An encoder's infrared LED has to shine squarely through a turning glass disc. This part holds it. The datum is the mounting plane, with the LED's axis as centre.

1. Seat: two posts with M2.5 threads, 8.5 either side of the centre.
2. LED: 5 mm body, 7.6 tall, with a flange 5.8 across and 1 thick, and two legs below. It is glued in. Its beam is 2 mm wider than the tracks, so no adjustment is wanted.
3. The disc's near face turns 10.1 above the datum.
4. A rotating hub has its axis 21 from the LED's, at right angles to the line through the two posts. It is 18 across, and 26 across from 8.1 above the datum.
5. Temperature up to about 100 °C, with no load beyond the LED and its two thin wires.
6. Needed: 20,000 a year.

The part is small, carries no load and needs a true bore, so it is moulded in PBT-GF30, which keeps its shape at 100 °C.

A barrel 8.4 high surrounds the whole LED body, and that length keeps the beam square to the disc. It ends 1.7 short of the glass. The bore tapers from 5.24 at the foot to 5.04 at the top. The LED enters easily from below and is centred near its lens, and the taper frees the mould's core. The LED's flange stops against the underside, between the two posts, where its legs are free.

The foot is a 1.5 plate, 25.4 × 8.4 with round ends. Its 2.9 holes give an M2.5 screw 0.2 of play each way, well inside what the wide beam allows. The barrel is 3.9 in radius at its top, which leaves 4.1 to the 26 mm part of the rotating hub.

The model, in CadQuery:

```python
"""Optics holder."""

import cadquery as cq

HOLDER_T = 1.5
HOLDER_H = 8.4
HOLDER_PITCH = 17
LED_D = 5
CLEARANCE = {2.5: 2.9, 3: 3.4, 4: 4.5}

barrel = LED_D / 2 + 1.4
holder = (
    cq.Workplane("XY")
    .slot2D(HOLDER_PITCH + 2 * barrel + 0.6, 2 * barrel + 0.6)
    .rarray(HOLDER_PITCH, 1, 2, 1)
    .circle(CLEARANCE[2.5] / 2)
    .extrude(HOLDER_T)
    .union(cq.Workplane(obj=cq.Solid.makeCone(barrel + 0.15, barrel, HOLDER_H)))
    .cut(cq.Workplane(obj=cq.Solid.makeCone(LED_D / 2 + 0.12, LED_D / 2 + 0.02, HOLDER_H)))
)

result = holder
```
